A sensor rod stands in each corner of a small robot's frame and needs an insulating mount. Use the rod's axis, level with the frame's bottom edge, as datum.

- The inner faces of two frame rails, 16 mm high, lie 5 mm from the axis, at right angles. Both can be bonded to.
- An M3 screw comes through one rail, 6 mm from the axis toward the middle of that rail and 11 mm up.
- The rod's steel post has a plain 4.95 mm shank that enters from above and ends at z = -10.
- A wire terminal rests on the mount at z = 15.5. A sensing plate is drawn up against its lower end at z = -10.5.
- At the rear corners the mount passes an 8.3 mm hole in a 1.5 mm floor just below the datum.
- The rod may be struck with 18 N, 153 mm above the terminal's seat, from any side.
- 40 a year.

The sensor fails if its rod leaks to the frame, so the mount is an insulator throughout: phenolic laminate, milled from a block, then reamed and tapped.

Its upper part is a 14 x 10 x 9 mm block that fits the corner and bonds to both rails. A tapped M3 hole, 6 mm from the axis, leaves 2 mm of wall beside the bore and lets the screw hold the block while the glue cures. Below it an 8 mm boss, 17 mm long, passes the floor hole and reaches the plate.

The 5 mm H7 bore runs through both, 26 mm in all, because length is what resists the blow. Over the 25.5 mm that the shank fills, the peak bearing pressure is about 5.6 MPa; in the 9 mm block alone it would be about 42 MPa. A 0.3 mm lead-in starts the shank.

The boss has only 1.5 mm of wall, so a sample should be load-tested. The blow bends its root with about 48 MPa, so the layers of the laminate must run along the bore; laid across it, they could part.

The model, in FreeCAD:

```python
"""Rod socket. The origin is on the rod's axis at the underside of the block, 6.5 mm above the brief's datum; the screw's hole lies toward +x."""

import FreeCAD as App
import Part
from FreeCAD import Vector

LEAD_IN = 0.3
SOCKET_BORE = 5  # H7
SOCKET_L = 14
SOCKET_W = 10
SOCKET_H = 9
SOCKET_CORNER = 1
SOCKET_BOSS_D = 8
SOCKET_BOSS_L = 17
SOCKET_BOSS_CHAMFER = 0.5
SOCKET_SCREW_X = 6  # from the rod's axis

block = Part.makeBox(SOCKET_L, SOCKET_W, SOCKET_H, Vector(-SOCKET_W / 2, -SOCKET_W / 2, 0))
corners = [e for e in block.Edges if abs(e.Vertexes[0].Z - e.Vertexes[1].Z) > 1e-6]
block = block.makeFillet(SOCKET_CORNER, corners)

boss = Part.makeCylinder(SOCKET_BOSS_D / 2, SOCKET_BOSS_L, Vector(0, 0, -SOCKET_BOSS_L))
rim = [e for e in boss.Edges if abs(e.CenterOfMass.z + SOCKET_BOSS_L) < 1e-6]
boss = boss.makeChamfer(SOCKET_BOSS_CHAMFER, rim)

bore = Part.makeCylinder(SOCKET_BORE / 2, SOCKET_BOSS_L + SOCKET_H, Vector(0, 0, -SOCKET_BOSS_L))
lead_in = Part.makeCone(SOCKET_BORE / 2, SOCKET_BORE / 2 + LEAD_IN, LEAD_IN, Vector(0, 0, SOCKET_H - LEAD_IN))
screw = Part.makeCylinder(1.5, 2 * SOCKET_W, Vector(SOCKET_SCREW_X, -SOCKET_W, SOCKET_H / 2), Vector(0, 1, 0))  # M3

result = block.fuse(boss).cut(bore).cut(lead_in).cut(screw).removeSplitter()
Part.show(result)
```
